A tall chamber hangs on a welded arm by two pairs of straps. Before the strap screws are tightened, the chamber is set upright by pushing on the ends of the front straps. This part holds the pushing screws, one part at each strap. Datum: the arm's front face and the strap's centre line.

- Strap: 12 mm thick, flat on the front face, 95 mm high. Its end is 8 mm from this part.
- Screws: two M8 x 40 socket screws, 25 mm above and below the centre line, pushing along the arm. Their heads are 13 mm across and must turn clear of the arm.
- Support: only a steel rung, flush with the front face, its long edges rounded to 8 mm radius. At the lower strap it begins 16 mm below the centre line and runs down; at the upper one it begins 3 mm above and runs up.
- Load: 230 kg hang 245 mm out from straps 278 mm apart: 2.3 kN x 245 / 278 = 2 kN on the lower part, shared by both screws.
- 40 a year, all alike; painted with the arm.

Two threads have to be held beside a strap, with a support that reaches behind only one of them. A plain bar does this: 90 x 25 x 20 mm, sawn from bright S235 flat, drilled and tapped, then welded to the rung. Once it is welded, a tap wrench can't turn 9 mm from the arm's face. The threads are plugged for welding and painting.

Its 90 mm length takes both screws and still laps the lower rung by 29 mm, 21 mm of it on the flat. The part is symmetrical, so the same piece serves at the upper strap, where the rung lies on the other side.

The threads are 9 mm from the arm's face. At 6 mm, the middle of the strap, the 13 mm heads would foul the rung; at 9 mm they clear it by 2.5 mm and the tips still meet the strap's end.

The upper screw of the lower lug pushes 49 mm beyond the rung's flat. Its 1 kN bends a section 20 mm deep, where the lower screw's hole leaves 17 mm of the 25 mm width, and 16 mm over the 5 mm of its wide mouth: 1,000 x 49 / 1,091 mm³ = 45 MPa. The 20 mm also leave each screw 15 mm of thread.

The M8 x 40 screws have only 28 mm of thread. In holes threaded right through, the part's 20 mm and the 8 mm gap would use it up just as the tip touches the strap. So each hole is opened to 9 mm diameter for 5 mm on the head's side. The plain shank enters there, and the screw can push 5 mm further. The part is welded on with these wide mouths facing away from the strap.

The model, in CadQuery:

```python
"""Adjuster lug."""

import cadquery as cq

result = (
    cq.Workplane("YZ", origin=(-20, 0, 0))
    .moveTo(-25 / 2, 0)
    .rect(25, 90)
    .pushPoints([(-9, -25), (-9, 25)])
    .circle(8 / 2)
    .extrude(20)
    # wide mouths for the screws' plain shanks, on the side away from the strap
    .pushPoints([(-9, -25), (-9, 25)])
    .circle(9 / 2)
    .cutBlind(5)
)
```
